Pupils tighten a clamp at the front of a router's bed by hand, through an M5 screw with a horizontal axis. The screw needs a handle.

- Two M5 nuts, 8 mm across flats and 4.7 mm high each, are jammed on the screw with their flats in line. The first starts 1 mm inside the handle's near face, and the screw's end reaches 11.5 mm inside.
- The handle must turn the nuts and stay on them for good.
- It has to give the screw a push of up to 430 N without a tool.
- The top drawer slides out 36 mm below the screw's axis, with the handle at any angle.
- Room temperature, dusty hands.
- 40 handles a year.

A push of 430 N on an M5 screw takes roughly 0.2 x 430 N x 5 mm = 0.43 N m. That is hard work on a small round knob, so I add a loop to one side. At its eye, 20.5 mm from the axis, 21 N of finger force is enough.

The loop reaches 28 mm from the axis, so it clears the drawer by 8 mm even when it points straight down. It is 5 mm thick, with an opening up to 9.6 mm wide.

The hub is 16 mm across and 16 mm long. Its hexagonal socket, 8.2 mm across flats and 10.7 mm deep, takes both nuts, which are glued in. A 5.3 mm hole goes on to 13 mm for the screw's end. At least 3 mm of wall surrounds the hexagon.

I print it in PLA on the loop's flat face, with the socket open upward, so it needs no supports.

The model, in FreeCAD:

```python
"""Loop knob."""

import math

import FreeCAD as App
import Part
from FreeCAD import Vector

NUTS = {3: (5.5, 2.4), 4: (7, 3.2), 5: (8, 4.7)}  # ISO 4032: across flats, height
NUT_PLAY = 0.2
LOOSE = 0.3
KNOB_D, KNOB_L, LOOP_L, LOOP_T = 16, 16, 28, 5
Z = Vector(0, 0, 1)


def hexagon(across_flats, height):
    r = across_flats / 2 / math.cos(math.radians(30))
    points = [
        Vector(r * math.cos(math.radians(60 * i)), r * math.sin(math.radians(60 * i)), 0)
        for i in range(6)
    ]
    outline = Part.makePolygon(points + points[:1])
    return Part.Face(outline).extrude(Z * height)


def slot(x1, x2, width, z, height):
    """A bar with round ends, along X, with the ends' centres at x1 and x2."""
    r = width / 2
    a, b = Vector(x1, -r, z), Vector(x2, -r, z)
    c, d = Vector(x2, r, z), Vector(x1, r, z)
    outline = Part.Wire([
        Part.LineSegment(a, b).toShape(),
        Part.Arc(b, Vector(x2 + r, 0, z), c).toShape(),
        Part.LineSegment(c, d).toShape(),
        Part.Arc(d, Vector(x1 - r, 0, z), a).toShape(),
    ])
    return Part.Face(outline).extrude(Z * height)


NUT_SUNK = 1


def stud_socket(d, depth):
    """A hexagon for the two nuts that are jammed on a stud, and room for the stud's end."""
    nuts = hexagon(NUTS[d][0] + NUT_PLAY, NUT_SUNK + 2 * NUTS[d][1] + LOOSE)
    return nuts.fuse(Part.makeCylinder((d + LOOSE) / 2, depth))


def make_loop_knob():
    knob = Part.makeCylinder(KNOB_D / 2, KNOB_L)

    z = KNOB_L - LOOP_T
    eye = Vector(LOOP_L - 7.5, 0, z)
    loop = slot(0, LOOP_L - 8, 12, z, LOOP_T)
    loop = loop.fuse(Part.makeCylinder(7.5, LOOP_T, eye))
    loop = loop.cut(Part.makeCylinder(4.8, LOOP_T, eye))
    loop = loop.cut(slot(LOOP_L - 17, LOOP_L - 9, 6.4, z, LOOP_T))

    knob = knob.fuse(loop).removeSplitter()
    return knob.cut(stud_socket(5, KNOB_L - 3)).removeSplitter()


result = make_loop_knob()
Part.show(result)
```
